The lid of a wheel gearbox carries the wheel's main bearing and keeps the grease in. Two per cart, 400 a year.

Origin is the output axis, z = 0 the joint face, z outward. The case's outline is 156 x 106 mm, from x = -110 to 46, with a lug at (-109, 0). It offers M5 threads at (-101, ±44), (-62, ±46), (37, ±44) and (-109, 0), and 4 mm dowels at (-86, -44) and (18, 45). It is packed with grease, and flange sealant shuts the joint.

The main bearing, 40 x 12 mm, starts at z = 0. Outside it goes a 22 x 35 x 7 shaft seal. The countershaft's bearing, 22 x 7 mm, lies at (-38.95, 19.92) from z = 0.2 to 7.2.

The turning wheel limits you: its tyre comes to z = 8 beyond 85 mm radius, its screw heads to z = 12 beyond 63 mm, and its hub to z = 26. The main bearing carries 1,260 N, and three times that in shocks. Floors may be wet.

The tyre passes 8 mm from the joint, so the plate is 6 mm thick and its seven M5 screws are countersunk flush. Only near the axis may it stand higher. There a 50 mm boss, 22 mm high, holds the main bearing and then the seal, and ends 4 mm short of the hub. A 28 mm opening leaves a lip that backs the seal.

The countershaft's boss is 30 mm wide and 11 mm high. It stays within 59 mm of the axis, inside the circle of the wheel's screw heads. I run both bosses together into one rib, which stiffens the plate under the main bearing. The small seat is 7.5 mm deep, so 0.3 mm of float remains.

6061-T6 plate is milled, with seats and dowel holes bored in one set-up, because the dowels carry the bearings' position over to the case. The dowel holes have 0.02 mm of play, so the lid comes off. Paint protects the outside.

CAD program (build123d, mm):

```python
"""Gear cover."""

import math
from build123d import *

CLEAR = {3: 3.4, 4: 4.5, 5: 5.5, 6: 6.6, 8: 9}  # clearance holes
COUNTERSINK = {5: 11.2, 6: 13.5}
LEAD_IN = 0.4
SEAT_PLAY = 0.01
BEARINGS = {"608": (8, 22, 7), "6001": (12, 28, 8), "6203": (17, 40, 12)}
SEATS = {size: (outside + SEAT_PLAY, width) for size, (_, outside, width) in BEARINGS.items()}  # H7: the outer rings slide in
MOTOR_AT = (-64, 0)
FIRST_MODULE, FIRST_TEETH, SECOND_MODULE, SECOND_TEETH = 0.8, (15, 65), 1.25, (13, 57)  # 19:1
FIRST_A, SECOND_A = FIRST_MODULE * sum(FIRST_TEETH) / 2, SECOND_MODULE * sum(SECOND_TEETH) / 2
LAY_X = (FIRST_A**2 - SECOND_A**2 - MOTOR_AT[0] ** 2) / (-2 * MOTOR_AT[0])
LAY_AT = (LAY_X, math.sqrt(SECOND_A**2 - LAY_X**2))
CASE_FRONT = -110
CASE_REAR = 46
CASE_HALF = 53
CASE_R = 9
CASE_LUG, CASE_LUG_D = (-109, 0), 16
ROOM_FILLET = 9
RELIEF = 5
COVER_SCREWS = [(x, s * y) for x, y in ((-101, 44), (-62, 46), (37, 44)) for s in (1, -1)] + [CASE_LUG]
DOWELS = [(-86, -44), (18, 45)]
DOWEL_D = 4
DOWEL_PLAY = 0.02
LAY_SUNK = 0.5
COVER_T, COVER_BOSS, COVER_BOSS_L, LAY_BOSS, LAY_BOSS_L, COVER_LIP = 6, 50, 22, 30, 11, 28
SEAL, SEAL_TO = (22, 35, 7), 20
CUT = Mode.SUBTRACT
ON_BASE = (Align.CENTER, Align.CENTER, Align.MIN)


def rod(d, z0, z1, at=(0, 0), mode=Mode.ADD):
    with Locations((*at, z0)):
        Cylinder(d / 2, z1 - z0, align=ON_BASE, mode=mode)


def seat(origin, z, x=None):
    """The place at origin whose z axis, and x axis if given, point as named."""
    return Location(Plane(origin, x_dir=x, z_dir=z))


def bore(d, origin, way, length, mode=CUT):
    with Locations(seat(origin, way)):
        Cylinder(d / 2, length, align=ON_BASE, mode=mode)


def rounded(w, h, r, plane=Plane.XY, at=(0, 0)):
    with BuildSketch(plane) as sketch:
        with Locations(at):
            RectangleRounded(w, h, r)
    return sketch.sketch


def with_lug(plan):
    """An outline of the case with the boss of its front screw, blended in."""
    with BuildSketch() as sketch:
        add(plan)
        with Locations(CASE_LUG):
            Circle(CASE_LUG_D / 2)
        fillet([v for v in sketch.vertices() if abs(math.dist((v.X, v.Y), CASE_LUG) - CASE_LUG_D / 2) < 0.01 and abs(v.Y) > 1], ROOM_FILLET)
    return sketch.sketch


def case_flange(z):
    return Pos(0, 0, z) * with_lug(rounded(CASE_REAR - CASE_FRONT, 2 * CASE_HALF, CASE_R, at=((CASE_REAR + CASE_FRONT) / 2, 0)))


def bearing_seat(size, at, mouth, way, sunk=0.0):
    """A blind seat with a lead-in, and a relief under the inner ring."""
    d, width = SEATS[size]
    bore(d, (*at, mouth), (0, 0, way), width + sunk)
    bore(d - RELIEF, (*at, mouth), (0, 0, way), width + sunk + 1)
    lead_in(d, at, mouth, way)


def lead_in(d, at, mouth, way):
    with Locations(seat((*at, mouth), (0, 0, way))):
        Cone(d / 2 + LEAD_IN, d / 2, LEAD_IN, align=ON_BASE, mode=CUT)


def cover_bosses():
    """The two bearing bosses, run together into one rib."""
    with BuildSketch() as bosses:
        SlotCenterPoint(Vector(LAY_AT) / 2, LAY_AT, LAY_BOSS)
        Circle(COVER_BOSS / 2)
        fillet([v for v in bosses.vertices() if abs(math.hypot(v.X, v.Y) - COVER_BOSS / 2) < 0.01 and v.X < 0], ROOM_FILLET)
    return bosses.sketch


main_d, main_w = SEATS["6203"]
with BuildPart() as cover:
    extrude(case_flange(0), COVER_T, dir=(0, 0, 1))
    extrude(cover_bosses(), LAY_BOSS_L, dir=(0, 0, 1))
    rod(COVER_BOSS, 0, COVER_BOSS_L)
    rod(main_d, 0, main_w, mode=CUT)
    rod(SEAL[1], 0, SEAL_TO, mode=CUT)
    rod(COVER_LIP, 0, COVER_BOSS_L, mode=CUT)
    lead_in(main_d, (0, 0), 0, 1)
    lead_in(SEAL[1], (0, 0), main_w, 1)
    bearing_seat("608", LAY_AT, 0, 1, LAY_SUNK)
    with Locations([(*at, COVER_T) for at in COVER_SCREWS]):
        CounterSinkHole(CLEAR[5] / 2, COUNTERSINK[5] / 2, counter_sink_angle=90)
    for at in DOWELS:
        rod(DOWEL_D + DOWEL_PLAY, 0, COVER_T, at, CUT)

result = cover.part
```
